- Passes a small gearmotor's torque to the parallel screw that closes a prosthetic finger.
- Datum: rear face of the wall that the motor is mounted in; distances run backward from it.
- Motor shaft: 3 mm, with a flat 1.25 mm from its axis, reaching 2.5 mm behind the wall.
- Mating gear: brass, module 0.5, 24 teeth, 20°, on an axis 12 mm away. Its teeth lie from 0.5 to 2.5 mm behind the wall.
- Ratio 1:1.
- Torque up to 56 N·mm, both ways, at about 34 turns a second.
- It must stay on the shaft without play, yet come off for a motor change.
- Light grease, −5 to 45 °C.
- 2,000 a year.

A 1:1 ratio at 12 mm centres gives 24 teeth of module 0.5, 13 mm over the tips. The tooth force is 56 / 6 = 9.3 N, so strength doesn't decide the width; the teeth are 2 mm wide to match the mating gear.

Stainless 303 runs well against brass and machines freely. The blank is turned, its bore broached and its teeth hobbed. Each tooth is cut 0.05 mm thin at the pitch circle, so the pair has backlash.

A 9.5 mm hub, 0.3 mm long, brings the bore to 2.3 mm. A 0.5 mm hub would use the whole free length of the shaft, 2.5 mm, but it would have no running gap: it would end at the wall, whose hole for the motor's nose is only 8 mm wide, so the hub's rim would rub there. The shorter hub leaves 0.2 mm of air. The pinion is bonded on flush with the shaft's end, which keeps its teeth in line with the mating gear's. The D-shaped bore is 0.02 mm larger than the shaft all round. Locking compound fills that gap and takes up the play, and heat releases it. The flat carries the torque.

CAD program (CadQuery, mm):

```python
"""Motor pinion. z = 0 is the rear face of the motor's wall, and z points forward, to the motor: what lies behind the wall has negative z."""

import math
import cadquery as cq

GEAR_M, GEAR_Z, GEAR_W, GEAR_NOSE, BACKLASH = 0.5, 24, 2, 0.5, 0.05
GEAR_HUB, HUB_GAP = 9.5, 0.2  # the hub stops short of the wall, or its rim would rub there
BONDED_FIT = 0.02
JOURNAL_D = 3
FLAT_AT = 1.25


def turned(point, angle):
    c, s = math.cos(math.radians(angle)), math.sin(math.radians(angle))
    return point[0] * c - point[1] * s, point[0] * s + point[1] * c


def flatted(more=0):
    """The section of a journal with its flat."""
    r, flat = JOURNAL_D / 2 + more, FLAT_AT + more
    v = math.sqrt(r**2 - flat**2)
    return cq.Workplane("XY", origin=(0, 0, -5)).moveTo(flat, -v).lineTo(flat, v).threePointArc((-r, 0), (flat, -v)).close()


pitch_r = GEAR_M * GEAR_Z / 2
base_r, root_r, tip_r = pitch_r * math.cos(math.radians(20)), pitch_r - 1.25 * GEAR_M, pitch_r + GEAR_M


def involute(r):
    return math.degrees(math.tan(math.acos(base_r / r)) - math.acos(base_r / r))


def half(r):
    return 90 / GEAR_Z - math.degrees(BACKLASH / 2 / pitch_r) + involute(pitch_r) - involute(max(r, base_r))


def on(r, flank, tooth):
    return turned((r, 0), 360 * tooth / GEAR_Z + flank * half(r))


teeth = cq.Workplane("XY", origin=(0, 0, -GEAR_NOSE - GEAR_W)).moveTo(*on(root_r, -1, 0))
for k in range(GEAR_Z):
    teeth = (
        teeth.lineTo(*on(base_r, -1, k))
        .threePointArc(on(pitch_r, -1, k), on(tip_r, -1, k))
        .lineTo(*on(tip_r, 1, k))
        .threePointArc(on(pitch_r, 1, k), on(base_r, 1, k))
        .lineTo(*on(root_r, 1, k))
        .lineTo(*on(root_r, -1, k + 1))
    )
gear = teeth.close().extrude(GEAR_W)

hub = cq.Workplane("XY", origin=(0, 0, -GEAR_NOSE)).circle(GEAR_HUB / 2).extrude(GEAR_NOSE - HUB_GAP)
gear = gear.union(hub).cut(flatted(BONDED_FIT).extrude(10))

result = gear
```
